The forearm of a robot leg is four square bars with a battery between them. One side of the battery is covered by a removable door; this part closes the other side and most of the underside. The leg works in any attitude.

Datum: the forearm's centre line, with x from the face of the collar at one end. The wrist housing begins at x 111.

- Bars: 6.35 mm square, centred at y ±19, z ±16.
- Battery: 110 x 44 x 25 mm, 200 g, centred on the line. It slides out toward +y.
- Fixing: one M3 thread in the bar at y -19, z -16, at x 56, entered from the side.
- The door's own floor comes in under the other lower bar as far as y 19.2.
- Leads pass underneath, so the battery must not reach them.
- Provide an eye for a strap on the outside, near mid-length.
- Needed: 12 a year.

The bars already hold the battery up and down: their faces leave 25.65 mm for its 25 mm. What is missing is a side wall, and a floor that keeps it off the leads. That makes an L, 2.3 mm thick, printed solid in ABS on its floor, with support under the strap's loop, which begins 26.5 mm above the bed.

The wall stands 0.275 mm off the battery and rises to z 12.5, the battery's top. The floor lies against the undersides of both lower bars and ends at y 18.85. It so laps 3 mm under the far bar, and stops 0.3 mm short of the door. With that support and the near bar, one M3 screw is enough for a 200 g battery.

The part is 110.4 mm long and has 0.3 mm free at each end, so it can be fitted after the collar and the housing. The strap's eye is a loop 30 mm long and 3 mm thick, standing 5.5 mm off the wall, in line with the screw.

The model, in FreeCAD:

```python
"""Battery cradle. Here x counts from the elbow's axis: the collar's face, the brief's zero, is at x 68."""

import FreeCAD as App
import Part
from FreeCAD import Vector

CLEAR = {2: 2.4, 2.2: 2.5, 2.5: 2.9, 3: 3.4, 4: 4.5, 8: 9}
PRINT_FIT = 0.15
BAR = 6.35
BAR_Y = 19
BAR_Z = 16
CRADLE_SCREW_X = 124
FOREARM_COLLAR_END = 68
CRADLE_T, CRADLE_TOP, LOOP_L, LOOP_OUT, LOOP_T, LOOP_Z = 2.3, 12.5, 30, 5.5, 3, 5
CRADLE_IN = BAR_Y + BAR / 2 + 0.1
HOUSING_START = 179


def block(x, y, z):
    """A box between the limits given along each axis."""
    corner = Vector(min(x), min(y), min(z))
    return Part.makeBox(abs(x[1] - x[0]), abs(y[1] - y[0]), abs(z[1] - z[0]), corner)


def about(size, centre=0):
    return centre - size / 2, centre + size / 2


side = -1

start, end, floor = FOREARM_COLLAR_END + 0.3, HOUSING_START - 0.3, -BAR_Z - BAR / 2
outside = CRADLE_IN + CRADLE_T

wall = block((start, end), (BAR_Y + side * PRINT_FIT, side * outside), (floor - CRADLE_T, CRADLE_TOP))
bottom_edge = [
    e for e in wall.Edges
    if abs(e.CenterOfMass.y - side * outside) < 1e-4 and abs(e.CenterOfMass.z - (floor - CRADLE_T)) < 1e-4
]
wall = wall.makeChamfer(1, bottom_edge)

# for a strap
loop_z = (LOOP_Z, LOOP_Z + LOOP_T)
loop = block(about(LOOP_L, CRADLE_SCREW_X), (side * outside, side * (outside + LOOP_OUT)), loop_z)
outer_corners = [
    e for e in loop.Edges
    if e.BoundBox.ZLength > LOOP_T / 2 and abs(e.CenterOfMass.y - side * (outside + LOOP_OUT)) < 1e-4
]
loop = loop.makeFillet(2, outer_corners)
loop = loop.cut(
    block(about(LOOP_L - 2 * LOOP_T, CRADLE_SCREW_X), (side * outside, side * (outside + LOOP_OUT - 2)), loop_z)
)
wall = wall.fuse(loop).removeSplitter()

wall = wall.cut(block((start, end), about(2 * CRADLE_IN), (floor, CRADLE_TOP)))
wall = wall.cut(
    Part.makeCylinder(
        CLEAR[3] / 2, CRADLE_T, Vector(CRADLE_SCREW_X, side * outside, -BAR_Z), Vector(0, -side, 0)
    )
)

result = wall.removeSplitter()
Part.show(result)
```
